An ocean glider's aluminium end cap has two service openings that must be shut at sea and opened at every battery change.

- Port: 7/16-20 UNF. At its mouth is a seat 12.3 mm across and 2.6 mm deep, with a cone opening to 13.2 mm, for a 9.25 × 1.78 mm O-ring.
- In one port a screw head stands 11 mm below the face; the plug must not touch it.
- Sea water outside at 10.1 MPa, proof-tested at 12.6 MPa; dry air at slight vacuum inside.
- Opened and shut with an ordinary spanner, many times.
- It must not promote corrosion of the cap.
- Needed: 60 a year.

Acetal cannot form a corrosion couple with the aluminium cap, and it does not gall in the thread. The sea pushes the plug in with π/4 × 12.3² × 10.1 = 1.2 kN. The hexagon's underside rests on about 33 mm² around the port's mouth, so it sees at most 36 MPa, and 45 in the proof test, with the thread taking a share. Acetal bears that for the length of a test or dive.

It is turned from 14 mm hexagon bar, so the spanner flats come with the stock; the head is 6 mm high. The stem is 9.5 mm long and stays 1.5 mm clear of the screw head below. Its neck is 9.4 mm across, leaving 1.45 mm for the 1.78 mm ring, a squeeze of 19%. The thread starts below the neck, so it never rubs on the ring's seat.

CAD program (CadQuery, mm):

```python
"""Port plug."""

import math

import cadquery as cq

PORT_D = 11.11
PORT_STEM = 9.5
PORT_NECK = 9.4
PORT_SEAT_L = 2.6


def section(outside):
    """Half section of a round piece, from rows of (diameter, z) that rise in z."""
    corners = [(d / 2, z) for d, z in [*outside, (0, outside[-1][1]), (0, outside[0][1])]]
    return cq.Workplane("XZ").polyline(corners).close()


def hexagon(flats, z0, z1):
    return (
        cq.Workplane("XY")
        .workplane(offset=z0)
        .polygon(6, flats / math.cos(math.pi / 6))
        .extrude(z1 - z0)
    )


STEM_ROWS = [(PORT_NECK, -PORT_STEM), (PORT_D, 0.9 - PORT_STEM), (PORT_D, -PORT_SEAT_L), (PORT_NECK, -PORT_SEAT_L), (PORT_NECK, 0)]
PLUG_AF, PLUG_HEAD = 14, 6
PLUG_ROWS = [*STEM_ROWS, (16.2, 0), (16.2, PLUG_HEAD - 1), (13.6, PLUG_HEAD)]

plug = (
    section(PLUG_ROWS)
    .revolve(360, (0, 0, 0), (0, 1, 0))
    .intersect(hexagon(PLUG_AF, -PORT_STEM, PLUG_HEAD))
)

result = plug
```
